In each of a leg exoskeleton's three actuators, a belt pulley turns a 12 mm ball screw's nut, or a hub of the same fit, through this part. Measured from the shoulder that locates the bearings: two angular contact bearings 25 x 37 x 7 take the first 14 mm, a pulley with a 20 mm bore the next 19.1 mm, and an M20 x 1 shaft nut the last 6 mm. The pulley's M4 set screw sits 27.6 mm from the shoulder. On the other side, the flange of the ball nut seats at 10.4 mm; its body is 21 mm in diameter and 21 mm long, and its four M3 screws lie on a 28 mm circle. The screw passes right through. The part runs at 3,350 rpm with 1.3 N m and 1.9 kN of thrust either way, in a chamber of 38 mm. The chamber starts 1.9 mm past the shoulder, on the ball nut's side; up to there, the housing has a lip of 33 mm bore. Thirty are needed a year.

Everything here must run on one axis, so the part is turned from C45 with its journal and nut seat. The 25 mm seat stops 0.5 mm short of the bearings' end. The shaft nut therefore presses the pulley against the inner rings, not against the step.

The bore is 21 mm for the nut's body, then 13.5 mm, which clears the screw. That leaves a 2 mm wall under the bearings and about 134 mm² at the thread's root, where 1.9 kN gives 14 MPa. The 36 mm flange clears the chamber by 1 mm all round and has four tapped M3 holes. A flat 0.5 mm deep gives the pulley's set screw a positive hold against the torque.

The model, in CadQuery:

```python
"""Spindle. z runs along its axis toward the ball nut; the shoulder that locates the bearings is at z = 42.6, the threaded end at z = 3.5."""

import cadquery as cq

NUT_CIRCLE = 28
BEARING_BORE = 25
BEARING_WIDTH = 7
BEARING_START = 28.6
BEARING_END = BEARING_START + 2 * BEARING_WIDTH
SPINDLE_TOP = 53
NUT_D = 21
NUT_FLANGE_D = 36
PULLEY_BORE = 20
BELT_MIDDLE = 15
PITCH = {3: 0.5}

# A turned body about z; the edges at both ends get a lead-in.
edge = 0.4
outside = [
    (PULLEY_BORE / 2 - edge, 3.5), (PULLEY_BORE / 2, 3.5 + edge), (PULLEY_BORE / 2, 11.5),  # M20 x 1 at the tip
    ((PULLEY_BORE - 0.03) / 2, 11.5), ((PULLEY_BORE - 0.03) / 2, BEARING_START + 0.5),
    (BEARING_BORE / 2, BEARING_START + 0.5), (BEARING_BORE / 2, BEARING_END),
    (28 / 2, BEARING_END), (28 / 2, 45),
    (NUT_FLANGE_D / 2, 45), (NUT_FLANGE_D / 2, SPINDLE_TOP - edge), (NUT_FLANGE_D / 2 - edge, SPINDLE_TOP),
]
inside = [
    (13.5 / 2 + edge, 3.5), (13.5 / 2, 3.5 + edge), (13.5 / 2, 31.5),
    (NUT_D / 2, 31.5), (NUT_D / 2, SPINDLE_TOP - edge), (NUT_D / 2 + edge, SPINDLE_TOP),
]
spindle = cq.Workplane("XZ").polyline(outside + inside[::-1]).close().revolve(360, (0, 0), (0, 1))

# flat for the pulley's set screw
spindle = spindle.cut(
    cq.Workplane("XY", origin=(-12, 0, BELT_MIDDLE)).box(2.5, 16, 6, centered=(False, True, True))
)

# Blind tapped holes, drilled three pitches deeper than their thread.
spindle = (
    spindle.faces(">Z").workplane(origin=(0, 0, SPINDLE_TOP))
    .polarArray(NUT_CIRCLE / 2, 0, 360, 4)
    .cboreHole(3 - PITCH[3], 3, 5.8, 5.8 + 3 * PITCH[3])
)

result = spindle
```
